Two of these form the closed ends of a cart carrying 220 kg of cutting tools on two removable plates. They also shield people's legs.

Heights are from the panel's foot, widths from its middle:
- The foot stands on a welded base, with notches 40.25 mm wide at ±180 mm. The base's rails leave 668.7 mm between them.
- The top plate's surface is at 871.2 mm. Ten more positions follow below, 76.2 mm apart; the lower plate stands at the seventh of these, at 337.8 mm.
- Each plate takes M6 screws through front and back, 19 mm in from the panel's outer face, 14 and 43 mm below its surface; and through the panel's face at ±157 mm, 28 mm below.
- A handle takes M6 screws at ±269 mm, 778 and 812 mm up.
- Load: 1.1 kN down; 160 N lengthwise at each plate in a stop; 450 N, 305 mm out, on a tray sharing the upper holes.
- 1,200 a year.

A channel gives a closed face and two flanges for the plates' corner screws from one sheet. It is 2.66 mm DC01, laser-cut with every hole and bent twice. It is 666 mm wide, so it stands between the base's rails.

The flanges are 38 mm wide, which keeps the front open for lifting tools out. At the foot they widen to 89 mm gussets. In a stop, with no help from the plates, the foot sees 160 × (0.871 + 0.338) = 193 N·m. A 38 mm flange would carry that at about 80 MPa; the gusset brings it down to about 15 MPa and gives a longer weld. Above 61 mm it runs at 45 degrees back into the flange.

Two 40 mm tabs drop into the base's notches and set the panel's place. The handle's holes are in every panel, so one part serves both ends.

CAD program (CadQuery, mm):

```python
"""Side panel."""

import cadquery as cq

T = 2.66  # 12 gauge
BEND_R = 2.5
CORNER_R = 3
BOLT_HOLE = 7
DEPTH = 666
HEIGHT = 1067
FLANGE = 38
GUSSET_W, GUSSET_TOE = 89, 61  # above the toe it runs at 45 degrees into the flange
LEVELS, LEVEL_PITCH = 11, 76.2
CORNER_DROPS = (14, 43)  # corner bolts under a plate's top; the upper one lies clear of the bend at the plate's edge
SIDE_DROP, SIDE_SPAN = 28, 314  # side bolts
TAB_W = 40
TAB_SPAN = 360
CASTOR_H = 190.5
BASE_Z = CASTOR_H + T
DECK_Z = BASE_Z + T
PANEL_H = HEIGHT - DECK_Z
HANDLE_Z = HEIGHT - LEVEL_PITCH
BRACKET_SPAN = 572
FOOT_HOLE_AT = 17
FOOT_HOLE_SPAN = 34  # a screwdriver's bit holder passes the handle's tube; a plate at the second position shares the lower screws
HANDLE_HOLES = (BRACKET_SPAN - 2 * FOOT_HOLE_AT, FOOT_HOLE_SPAN)


def level_heights(*drops):
    """Hole heights above a panel's foot, at every plate position."""
    return [PANEL_H - i * LEVEL_PITCH - drop for i in range(LEVELS) for drop in drops]


def raised_corners(sheet):
    """The cut corners of a sheet piece that stand above its foot."""
    return sheet.edges().filter(lambda e: abs(e.Length() - T) < 1e-4 and e.Center().z > T)


def web_holes():
    """Holes in a panel's broad face, for the plates' sides and the handle."""
    sides = (
        cq.Workplane("YZ")
        .pushPoints([(y, z) for z in level_heights(SIDE_DROP) for y in (-SIDE_SPAN / 2, SIDE_SPAN / 2)])
        .circle(BOLT_HOLE / 2)
        .extrude(T)
    )
    handle = (  # the handle fits either end
        cq.Workplane("YZ", origin=(0, 0, HANDLE_Z - DECK_Z))
        .rarray(*HANDLE_HOLES, 2, 2)
        .circle(BOLT_HOLE / 2)
        .extrude(T)
    )
    return sides.union(handle)


inside = (
    cq.Workplane("XY")
    .box(GUSSET_W, DEPTH - 2 * T, PANEL_H, centered=(False, True, False))
    .edges("|Z and <X")
    .fillet(BEND_R)
    .translate((T, 0, 0))
)
panel = (
    cq.Workplane("XY")
    .box(GUSSET_W, DEPTH, PANEL_H, centered=(False, True, False))
    .edges("|Z and <X")
    .fillet(BEND_R + T)
    .cut(inside)
)

# the flanges narrow above the gussets
panel = panel.cut(
    cq.Workplane("XZ")
    .polyline([
        (GUSSET_W, GUSSET_TOE),
        (GUSSET_W, PANEL_H),
        (FLANGE, PANEL_H),
        (FLANGE, GUSSET_TOE + GUSSET_W - FLANGE),
    ])
    .close()
    .extrude(DEPTH, both=True)
)
panel = raised_corners(panel).fillet(CORNER_R)

panel = panel.cut(
    cq.Workplane("XZ")
    .pushPoints([(FLANGE / 2, z) for z in level_heights(*CORNER_DROPS)])
    .circle(BOLT_HOLE / 2)
    .extrude(DEPTH, both=True)
)
panel = panel.cut(web_holes())

tabs = (
    cq.Workplane("XY")
    .pushPoints([(T / 2, -TAB_SPAN / 2), (T / 2, TAB_SPAN / 2)])
    .rect(T, TAB_W)
    .extrude(-T)
)

result = panel.union(tabs)
```
